- Braces a track beam against the side wall of a 160 kg mower, two to each side.
- Datum: the corner where the wall's upright outer face meets a level surface.
- That surface is a 30 mm wide steel tube next to the wall, then the 132 mm wide top of the track beam. A weld runs along the corner.
- The ground pushes the beam up 96 mm out from the wall. With the machine on one track, each brace sees 785 N.
- A sprocket turns 91 mm out from the wall, down to 21 mm above the level surface.
- Mud, water and vibration.
- 1,600 a year.

The push tries to fold the beam up against the wall, so the brace is a triangle standing across the corner. It is laser cut from 4 mm S235 and welded along both legs.

The lower leg reaches 84 mm out: over the tube, 54 mm onto the beam, and 7 mm short of the sprocket's plane. The upright leg is 70 mm high. Between wall and beam the plate is weakest at the beam's edge, where it is 50 mm deep: 785 × (96 - 30) / (4 × 50² / 6) = 31 MPa, even without help from the tube.

The inner corner is cut off by 6 mm to pass over the weld. The two tips end in 6 mm flats, which give the weld an edge that does not burn away.

The part in CadQuery (millimetres):

```python
"""Gusset."""

import cadquery as cq

PLATE = 4
GUSSET_W = 84
GUSSET_H = 70

result = (
    cq.Workplane("YZ")
    .polyline([(0, 6), (6, 0), (GUSSET_W, 0), (GUSSET_W, 6), (6, GUSSET_H), (0, GUSSET_H)])
    .close()
    .extrude(PLATE / 2, both=True)
)
```
